- Carries one corner of a box that holds a water tank under a towed kitchen's deck. The box must come down from below with one screw a corner.
- Datum: the hanger's axis, at the upper face of the box's floor.
- The deck's underside is 184.5 above the datum. The deck is 2 mm mild steel, powder coated with everything welded to it.
- The box floor is 1.5 thick, with a 9 hole for an M8 × 25 screw from below.
- The tank's end wall is 10 from the axis on one side; the box's end wall is 18.5 away on the other.
- At two of the four hangers a chassis tube, 60 deep and welded under the deck, runs lengthwise past the post, square to those walls. Its side is 10 from the axis.
- Load: tank, water and box weigh about 24 kg on four hangers. Allow three times that for bumps, so 180 N each, and 30 N sideways at the foot in a hard stop.
- Wet, dirty underside.
- 320 a year.

The length is given, so what remains is a post thin enough to pass the tank and thick enough to take a thread. I turn it from 16 mm S235 bar, which welds to the deck and is coated with it. That leaves 2 mm to the tank's end and 4 mm of wall round an M8 thread.

The thread runs 30 deep. The screw enters 23.5, so it clamps the box before it can bottom.

The bar itself is hardly loaded: 30 N at 184.5 mm is 5.5 N m, or 14 MPa at the weld. The 2 mm deck round it is the weaker side, and a hard stop is to be tested there. A tube with a welded nut would save little steel and add a second weld. Both ends are faced square, because the foot face sets the height of the box.

The two hangers beside the chassis tube stand 2 mm off it, where no torch reaches. They are welded round the open half only, and the rest of the joint is sealed after coating. A hard stop pulls along the tube, and half a ring with a 2 mm throat then bears about 28 MPa, which is still little.

CAD program (build123d, mm):

```python
"""Tank hanger."""

from build123d import *

DECK = 388
SKIN = 1.5
DECK_PLATE = 2
BELLY = 200


def turned(*outline):
    """A solid of revolution about z, from (diameter, z) points."""
    with BuildPart() as piece:
        with BuildSketch(Plane.XZ):
            Polygon(*[(d / 2, z) for d, z in outline], align=None)
        revolve(axis=Axis.Z)
    return piece.part


def ring(outside, inside, low, high):
    return turned((inside, low), (outside, low), (outside, high), (inside, high))


HANGER = 16
solids = [ring(HANGER, 0, 0, DECK - DECK_PLATE - BELLY - SKIN)]
cuts = [ring(8, 0, 0, 30)]

with BuildPart() as piece:
    add(solids)
    if cuts:
        add(list(cuts), mode=Mode.SUBTRACT)

result = piece.part
```
